- Carries a key's turn from a cylinder plug into a rim lock.
- Datum: plug axis; z from the plug's end into the lock.
- Plug end: 13.94 across, with a slot 3.6 wide and 1.7 deep, open at one side and ending 4.25 past the axis. M3 threads, 5.6 deep, 4.2 either side of the axis, square to the slot. The open keyway there must be shut.
- The cylinder body's end surrounds the plug; this part must also keep the plug from coming out.
- It passes a 17.4 hole in sheet up to 1.9 thick.
- It must lift a tumbler (z 11.2 and beyond, lower edge 9 from the axis) by at least 4.5, then drive a bolt plate (z 8.7–11.0) by a notch 6.6 wide, from 11 to 17.5 from the axis.
- Limits: z 12.9; radius 18.9 near the sheet.
- Torque 2.5 N m. Two per lock, 120,000 a year.

The shape is a stack of levels along one axis, which a press can form in one stroke. At this number sintered steel fits, blackened.

A solid boss, 17 across and 2.4 high, fills the sheet's hole, shuts the keyway and overlaps the body's end, so the plug cannot come out. A dog 3.5 wide and 1.4 high enters the slot, whose one closed end lets it fit one way round only. Two countersunk holes take M3 screws; the dog, not the screws, carries the torque.

The arm is 2.8 thick and 8 wide and reaches 18.5, inside the limit. On it stands a 5 mm finger at 14.5 from the axis. It sweeps to 17: 8 of lift for the tumbler and 6 into the notch.

The finger ends at z 12.6, overlapping the tumbler by 1.4. Loaded at its very tip it sees 172 × 7.4 / 12.27 = 104 MPa. A 0.6 fillet eases its root.

The model, in CadQuery:

```python
"""Cam. Screwed to the plug's end at z = 0, its solid boss shuts the keyway."""

import cadquery as cq

DEPTH = 27
GAP = 0.3
SCREW_SINK = 6.3
COVER_T = 1.52
COVER_Z = DEPTH - 1 - COVER_T  # its inner face
MID = (COVER_Z + COVER_T) / 2  # the two cams meet here
CRANK, FINGER_D, CAM_T, CAM_HUB, CAM_BOSS, CAM_ARM = 14.5, 5, 2.8, 17, 2.4, 8
END_FLOAT = 0.1  # each way: the plug's head and the cam's boss stand so far off the body when the pin chambers are in line
CAM_BACK, CAM_H = CAM_BOSS + CAM_T, MID - END_FLOAT - GAP
CAM_SCREWS, CAM_SCREW_HOLE, CAM_LAND, CAM_SINK_H = [(0, -4.2), (0, 4.2)], 3.2, 0.25, 1.7  # each countersink ends in a flat land
DOG_X, DOG_W, DOG_H = (-4.75, 2.35), 3.5, 1.4  # the cam's dog fits the plug's slot one way round only


def turned(profile):
    """A round solid from corners (r, z)."""
    return cq.Workplane("XZ").polyline(profile).close().revolve(360, (0, 0), (0, 1))


def countersink(sink, hole, thickness):
    """A 90 degree countersunk hole, down from z = 0."""
    return turned([(0, 0), (0, -thickness), (hole / 2, -thickness), (hole / 2, (hole - sink) / 2), (sink / 2, 0)])


def cam_plate():
    hub = cq.Workplane("XY").workplane(offset=CAM_BOSS).circle(CAM_HUB / 2).extrude(CAM_T)
    arm = (
        cq.Workplane("XY")
        .workplane(offset=CAM_BOSS)
        .center(0, -CRANK / 2)
        .slot2D(CRANK + CAM_ARM, CAM_ARM, 90)
        .extrude(CAM_T)
    )
    return hub.union(arm).edges("|Z").filter(lambda e: -CAM_HUB / 2 < e.Center().y < -1).fillet(3)


def cam_dog():
    return (
        cq.Workplane("XY")
        .center(-sum(DOG_X) / 2, 0)
        .slot2D(DOG_X[1] - DOG_X[0] + DOG_W, DOG_W)
        .extrude(-DOG_H)
    )


finger = (
    cq.Workplane("XY", origin=(0, -CRANK, CAM_BACK))
    .circle(FINGER_D / 2)
    .extrude(CAM_H - CAM_BACK)
)

cam = (
    cq.Workplane("XY")
    .circle(CAM_HUB / 2)
    .extrude(CAM_BOSS)
    .union(cam_dog())
    .union(cam_plate())
    .union(finger)
    .edges(cq.selectors.NearestToPointSelector((0, -CRANK, CAM_BACK)))
    .fillet(0.6)
)

for x, y in CAM_SCREWS:
    sink = countersink(SCREW_SINK, CAM_SCREW_HOLE + 2 * CAM_LAND, CAM_SINK_H)
    cam = cam.cut(sink.translate((x, y, CAM_BACK)))

holes = cq.Workplane("XY").pushPoints(CAM_SCREWS).circle(CAM_SCREW_HOLE / 2).extrude(CAM_BACK)

result = cam.cut(holes)
```
